This is the printed top cover of a 31 g toy quadcopter that may land on its back from 1 m. Datum: rotor pattern's centre on the frame's deck, nose toward −y, z up, mm.

- Sits on the deck between four ducts at (±26.5, ±20.5), 35 over their lips, which are cut flat at x = ±9.35.
- The deck offers 1.7 holes at (±11.8, −2.0), 0.9 thick, under sockets 3.24 wide and 0.5 deep.
- A 4.6 button rises at (0, 11.8) to z = 9.8. Its wider shoulder rests at z = 7.7, needs 0.4 free lift and must not escape.
- Covers the upper half of a lens on the nose's centreline at z = 0: barrel 4.9, flange 5.5 from y = −26.6 to −25.6. Keeps the 0.8 board behind it, top at z = 2.8, from lifting or tipping back.
- Backs a 4 mm square foam pad at (−6.4, 0, 5.2).
- Clears an aerial at x = 4.8, up to z = 7.4.
- Clears the flight board, which lies from z = 2.4 to 3.2 and is 22.4 wide from y = −9.0 to −4.4, and the motor leads that arch over it to about z = 5.6.
- 200,000 a year; moulds without slides.

The cover has to look good, take print and survive landings on its back. I mould it in ABS with a 0.95 mm wall. Its crown is curved both ways, which stiffens so thin a shell, and peaks at z = 9.9.

The plan is 28.8 mm wide amidships and narrows to pass between the ducts. The flanks lean inward all the way up, so the part leaves a straight mould.

Two 3.0 mm bosses reach 0.5 mm below the seam into the deck's sockets and locate the cover. Their 1.1 mm pilots take 1.4 × 4 screws from below, with about 3.1 mm of each screw in the boss.

The button's hole is 4.9 mm, 0.15 mm clear all round. Its collar ends at z = 8.1, which leaves the shoulder its 0.4 mm of lift. A rib stops 0.24 mm above the lamp board and 0.12 mm behind it. Two parallel bars, 2 mm apart, form the foam's seat. Rib and bars are 0.55 mm thick where they meet the 0.95 mm crown, and taper to 0.5 mm at their free edges, so that they leave the mould. At 1.0 mm they would be thicker than the crown, against the usual 60% at most, and would show outside as sink marks. The bars don't cross, because a crossing would measure 0.78 mm over its corners, 82% of the crown, and could show too. The screw bosses meet the crown with 1.0 mm walls and may leave marks too. Their screws need that wall, so the outside gets a fine spark-eroded texture, Ra 1.1 µm, to mask them, and the first mouldings must show that it does. A coarser one could scuff as it leaves the mould, because the flanks lean only about 0.8° beside the front ducts.

The model, in CadQuery:

```python
"""Canopy. z = 0 is the ground under the frame's feet, 23.2 mm below the brief's datum. The outside is spark-eroded to Ra 1.1 µm."""

import math
import cadquery as cq

INSIDE_R, PLAY = 0.3, 0.12  # hidden corners of mouldings, and the gap on each side of what they locate
SEAM = 23.2
SEAM_PLAN = [(0, -28.0), (3.0, -27.8), (5.6, -27.0), (7.2, -24.8), (8.1, -21.3), (9.0, -17.8), (9.85, -14.6), (11.3, -11.4), (13.3, -8.0), (14.3, -4.2), (14.4, -0.3),
             (13.9, 3.9), (12.3, 8.4), (10.0, 13.0), (8.7, 17.2), (8.0, 21.6), (7.5, 25.3), (6.0, 27.8), (3.1, 28.5), (0, 28.6)]
SHOULDER_PLAN = [(0, -27.6), (2.9, -27.4), (5.3, -26.6), (6.9, -24.5), (7.8, -21.2), (8.7, -17.9), (9.5, -14.8), (10.95, -11.7), (12.8, -8.7), (13.7, -5.6), (13.4, -2.5),
                 (11.7, 1.1), (9.2, 5.2), (7.9, 10.4), (7.5, 15.8), (7.3, 20.9), (7.1, 24.8), (5.7, 27.3), (2.9, 28.0), (0, 28.1)]
PLAN_KNOTS = (2, 10, 17)
SCOOP_ROWS, SCOOP_Y = (11, 16), (2, 4.5, 7, 9.5, 12, 15, 18.5, 22)  # behind each cheek the flank is scooped out over a haunch
SCOOP = {  # half widths at SCOOP_Y, by height
    SEAM: (14.2, 13.75, 12.9, 11.75, 10.5, 9.25, 8.45, 7.95),
    24.6: (14.0, 13.45, 12.5, 11.0, 9.6, 8.75, 8.2, 7.8),
    26.0: (13.6, 12.85, 11.5, 9.8, 8.9, 8.4, 8.0, 7.65),
    27.4: (13.05, 12.0, 10.2, 8.9, 8.5, 8.15, 7.8, 7.5),
    28.8: (12.4, 11.0, 9.2, 8.45, 8.2, 7.95, 7.65, 7.4),
    30.2: (11.75, 10.15, 8.7, 8.2, 8.0, 7.75, 7.5, 7.3),
    31.6: (11.1, 9.5, 8.4, 8.0, 7.8, 7.55, 7.35, 7.2),
    33.6: (10.3, 8.9, 8.15, 7.8, 7.6, 7.3, 7.15, 7.0),
}
CREST_Y, CREST_Z, CROWN_ALONG, CROWN_ACROSS = 4.5, 33.1, 92, 42
CANOPY_WALL, SHOULDER_R = 0.95, 0.9
BUTTON_Y = 11.8
BUTTON_D = 4.6
BUTTON_PLAY = 0.3
BUTTON_Z = 30.9
BUTTON_LEAD_IN = 0.3
BUTTON_FLOAT = 0.4  # free lift under the collar, so that the canopy never holds the switch down
BUTTON_SEAT = BUTTON_Z + BUTTON_FLOAT
CANOPY_SCREW_X = 11.8
CANOPY_SCREW_Y = -2.0
SPIGOT = 0.5
LENS_D, LENS_FRONT, LENS_WALL = 4.9, -27.9, 1.0
LENS_SHOULDER = -26.6
LENS_FLANGE_D = 5.5
LENS_BACK = LENS_SHOULDER + LENS_WALL
LED_BOARD_HEIGHT = 5.6
KEEL = 11.6
PILOT_D = 1.1
BOSS_D = 3.0
PILOT_LEAD_IN = 0.15
BOARD_T, BOARD_Z = 0.8, 25.6
BAROMETER_AT, BAROMETER_SIZE, FOAM_SIZE, FOAM_T = (-6.4, 0.0), (2.5, 2.0, 0.95), 4.0, 1.5
FOAM_SQUEEZE = 0.3
FOAM_TOP = BOARD_Z + BOARD_T + BAROMETER_SIZE[2] + FOAM_T * (1 - FOAM_SQUEEZE)


def both_sides(half):
    """The points of a symmetric outline from those of its +x half."""
    return [*half, *[(-x, y) for x, y in reversed(half) if x]]


def turned(points):
    """A polygon of (radius, height), revolved about z."""
    return cq.Workplane("XZ").polyline(points).close().revolve(360, (0, 0), (0, 1))


def plan(half, z, inset=0.0, knots=PLAN_KNOTS):
    """A smooth, symmetric outline at height z, drawn in by inset: nose, two flanks a side, tail."""
    ring = [cq.Vector(x, y, z) for x, y in both_sides(half)]
    count = len(ring)
    along = [(ring[(k + 1) % count] - ring[k - 1]) * 0.5 for k in range(count)]
    ring = [p + cq.Vector(-t.y, t.x, 0).normalized() * inset for p, t in zip(ring, along)]
    knots = [*knots, *[count - k for k in reversed(knots)], count + knots[0]]
    return cq.Wire.assembleEdges([
        cq.Edge.makeSpline(
            [ring[k % count] for k in range(a, b + 1)],
            tangents=[along[a % count], along[b % count]],
            parameters=[float(k) for k in range(b - a + 1)],
            scale=False,
        )
        for a, b in zip(knots, knots[1:])
    ])


def lens_seat():
    """The lens's room, half in the frame and half in the canopy."""
    barrel, flange = LENS_D / 2 + 0.1, LENS_FLANGE_D / 2 + 0.1
    return (
        turned([(0, LENS_FRONT - 1), (barrel, LENS_FRONT - 1), (barrel, LENS_SHOULDER - PLAY), (flange, LENS_SHOULDER - PLAY), (flange, LENS_BACK), (0, LENS_BACK)])
        .rotate((0, 0, 0), (1, 0, 0), -90)
        .translate((0, 0, SEAM))
    )


def crown_height(x, y):
    """The height of the canopy's top."""
    radius = CROWN_ALONG - CROWN_ACROSS + math.sqrt(CROWN_ACROSS**2 - x**2)
    return CREST_Z - CROWN_ALONG + math.sqrt(radius**2 - (y - CREST_Y) ** 2)


def canopy_body(inset=0.0, rounding=SHOULDER_R):
    """The canopy as one solid: flanks lofted from seam to shoulder, under a crown that is curved both ways. With an inset, the room inside."""
    def flank(z):
        rows = []
        for (x0, y0), (x1, y1) in zip(SEAM_PLAN, SHOULDER_PLAN):
            share = (z - SEAM) / (crown_height(x1, y1) - SEAM)
            rows.append((x0 + (x1 - x0) * share, y0 + (y1 - y0) * share))
        rows[slice(*SCOOP_ROWS)] = zip(SCOOP[z], SCOOP_Y)
        return plan(rows, z - inset * 0.4, inset * 1.03, (*PLAN_KNOTS[:-1], PLAN_KNOTS[-1] + len(rows) - len(SEAM_PLAN)))

    pivot_z = CREST_Z - CROWN_ALONG
    half_chord = math.sqrt((CROWN_ACROSS - inset) ** 2 - (KEEL - CREST_Z + CROWN_ACROSS) ** 2)
    crown = (
        cq.Workplane("XZ", origin=(0, CREST_Y, 0))
        .moveTo(half_chord, KEEL)
        .threePointArc((0, CREST_Z - inset), (-half_chord, KEEL))
        .close()
        .revolve(50, (0, pivot_z), (1, pivot_z))
        .rotate((0, CREST_Y, pivot_z), (1, CREST_Y, pivot_z), -25)
    )
    return (
        cq.Workplane(obj=cq.Solid.makeLoft([flank(z) for z in SCOOP]))
        .intersect(crown)
        .edges()
        .filter(lambda e: e.BoundingBox().zmin > SEAM + 1)
        .fillet(rounding)
    )


def canopy_fittings():
    """Inside the canopy: screw bosses, the button's collar, the foam's seat and the rib that holds the LED board down. Seat and rib stay under 60% of the crown's thickness, against sink marks."""
    board_top, board_back = SEAM + LED_BOARD_HEIGHT / 2 + 2 * PLAY, LENS_BACK + BOARD_T + PLAY
    fittings = (
        cq.Workplane("YZ")
        .polyline([(LENS_FRONT, CREST_Z), (LENS_FRONT, board_top), (board_back, board_top), (board_back + 0.05, SEAM + 1.5), (board_back + 0.3, SEAM + 1.1), (board_back + 1.1, SEAM + 1.1), (board_back + 1.25, CREST_Z)])
        .close()
        .extrude(1, both=True)
        .intersect(cq.Workplane("XZ").polyline(both_sides([(0.24, SEAM), (0.32, CREST_Z)])).close().extrude(-LENS_FRONT))  # 0.55 thick at the crown
    )
    boss_height = CREST_Z - SEAM
    boss = turned([(0, 0), (BOSS_D / 2, 0), (BOSS_D / 2 + 0.1, boss_height), (0, boss_height)])
    for side in (1, -1):
        fittings = fittings.union(boss.translate((side * CANOPY_SCREW_X, CANOPY_SCREW_Y, SEAM - SPIGOT)))
    fittings = fittings.union(
        cq.Workplane(origin=(0, BUTTON_Y, BUTTON_SEAT))
        .circle(BUTTON_D / 2 + BUTTON_PLAY / 2 + CANOPY_WALL)
        .extrude(CREST_Z - BUTTON_SEAT)
    )
    for side in (1, -1):  # the foam's bars, 0.55 thick at the crown; they don't cross, which would thicken them
        fittings = fittings.union(
            cq.Workplane(origin=(BAROMETER_AT[0] + side, BAROMETER_AT[1], FOAM_TOP))
            .rect(0.5, FOAM_SIZE)
            .workplane(offset=CREST_Z - FOAM_TOP)
            .rect(0.5 + 2 * 0.04, FOAM_SIZE + 2 * 0.04)
            .loft(ruled=True)
        )
    return fittings


def canopy_pilots():
    radius = PILOT_D / 2
    depth = crown_height(CANOPY_SCREW_X, CANOPY_SCREW_Y) - 1.3 * CANOPY_WALL - SEAM + SPIGOT
    pilot = turned([(0, 0), (radius + PILOT_LEAD_IN, 0), (radius, PILOT_LEAD_IN), (radius, depth), (0, depth)])
    right, left = [pilot.translate((side * CANOPY_SCREW_X, CANOPY_SCREW_Y, SEAM - SPIGOT)) for side in (1, -1)]
    return right.union(left)


def button_hole():
    radius = BUTTON_D / 2 + BUTTON_PLAY / 2
    depth = CREST_Z + 1 - BUTTON_SEAT
    return turned([(0, 0), (radius + BUTTON_LEAD_IN, 0), (radius, BUTTON_LEAD_IN), (radius, depth), (0, depth)]).translate((0, BUTTON_Y, BUTTON_SEAT))


def make_canopy():
    fittings = canopy_fittings()
    room = canopy_body(CANOPY_WALL, INSIDE_R).cut(fittings)
    feet = fittings.intersect(cq.Workplane(origin=(0, 0, SEAM)).rect(40, 80).extrude(-1))  # what the bosses have below the seam
    canopy = (
        canopy_body()
        .cut(cq.Workplane(obj=room.val().fix()))
        .union(feet)
        .cut(canopy_pilots())
        .cut(button_hole())
        .cut(lens_seat())
    )
    return cq.Workplane(obj=canopy.val().fix())


result = make_canopy()
```
